This pin hangs a lifting actuator between two welded steel posts in a cleaning robot. The actuator must swing a few degrees on it, and a mechanic must be able to take it out with simple tools.

- Actuator eye: 12.1 mm bore, 43 mm wide.
- Posts: 6 mm thick, 12.3 mm holes, inner faces 44 mm apart, outer faces 56 mm apart.
- Welding may move each outer face by up to 0.5 mm.
- Load: 600 N at the eye, downward.
- Splashes of water and detergent; no regular greasing.
- Quantity: 600 a year.

A 12 mm bright bar of stainless 303 fits the eye as it comes, needs no coating and turns well.

Both ends are alike: a groove of 8 mm diameter and 1.05 mm width for a DIN 6799 clip, then 3 mm of full bar with a 1 mm chamfer. Either clip comes off with a screwdriver, and the pin goes in from either side.

The grooves start 57 mm apart, 0.5 mm outside each post, which leaves room for the pull of the welds. The whole pin is 65.1 mm long.

The eye spreads its 600 N over 43 mm between posts whose middles are 50 mm apart. That bends the pin by 300 × (25 − 10.75) = 4.3 N m, or 25 MPa.

The part in build123d (millimetres):

```python
"""Actuator pin."""

from math import radians, sin, tan
from build123d import *

PLATE, LUG_T = 8, 6
WEB_X = 68
BUSH_FLANGE = 1
LINK_X = WEB_X + PLATE + 0.1 + BUSH_FLANGE
ACTUATOR_W = 43
LIFT_PIN_D = 12
CLIP_T = 1
CLIP_GROOVE = 8
PIN_GRIPS = {"Actuator pin": ACTUATOR_W + 1 + 2 * LUG_T, "Deck lift pin": 2 * (WEB_X + PLATE), "Squeegee lift pin": 2 * (LINK_X + PLATE)}


def outline(points, radius=0):
    """A face inside the points; a third number in a point is that corner's own radius."""
    corners, edges = [Vector(*p[:2]) for p in points], []
    for k, (p, here) in enumerate(zip(points, corners)):
        back, on = (corners[k - 1] - here).normalized(), (corners[(k + 1) % len(points)] - here).normalized()
        r, half = p[2] if len(p) > 2 else radius, radians(back.get_angle(on)) / 2
        edges.append((here + back * r / tan(half), here + (back + on).normalized() * r * (1 / sin(half) - 1), here + on * r / tan(half)) if r and half < 1.56 else (here,))
    lines = [Edge.make_line(a[-1], b[0]) for a, b in zip(edges, edges[1:] + edges[:1])]
    made = Face(Wire(lines + [Edge.make_three_point_arc(*e) for e in edges if len(e) > 1]))
    return made if made.normal_at().Z > 0 else -made


def lathe_piece(profile):
    with BuildPart() as piece:
        with BuildSketch(Plane.XZ):
            add(outline(profile))
        revolve(axis=Axis.Z)
    return piece.part


PIN_PLAY, PIN_END = 0.5, 3  # each clip stands so far off its lug, which leaves room for the pull of the welds


def pin_end(name):
    """From one end inward, past the groove for a DIN 6799 8 clip."""
    r, inner = LIFT_PIN_D / 2, PIN_GRIPS[name] / 2 + PIN_PLAY
    outer = inner + CLIP_T + 0.05
    return [(r - 1, outer + PIN_END), (r, outer + PIN_END - 1), (r, outer), (CLIP_GROOVE / 2, outer), (CLIP_GROOVE / 2, inner), (r, inner)]


name = "Actuator pin"

half = [(0, pin_end(name)[0][1])] + pin_end(name)

result = lathe_piece(half + [(r, -z) for r, z in half[::-1]])
```
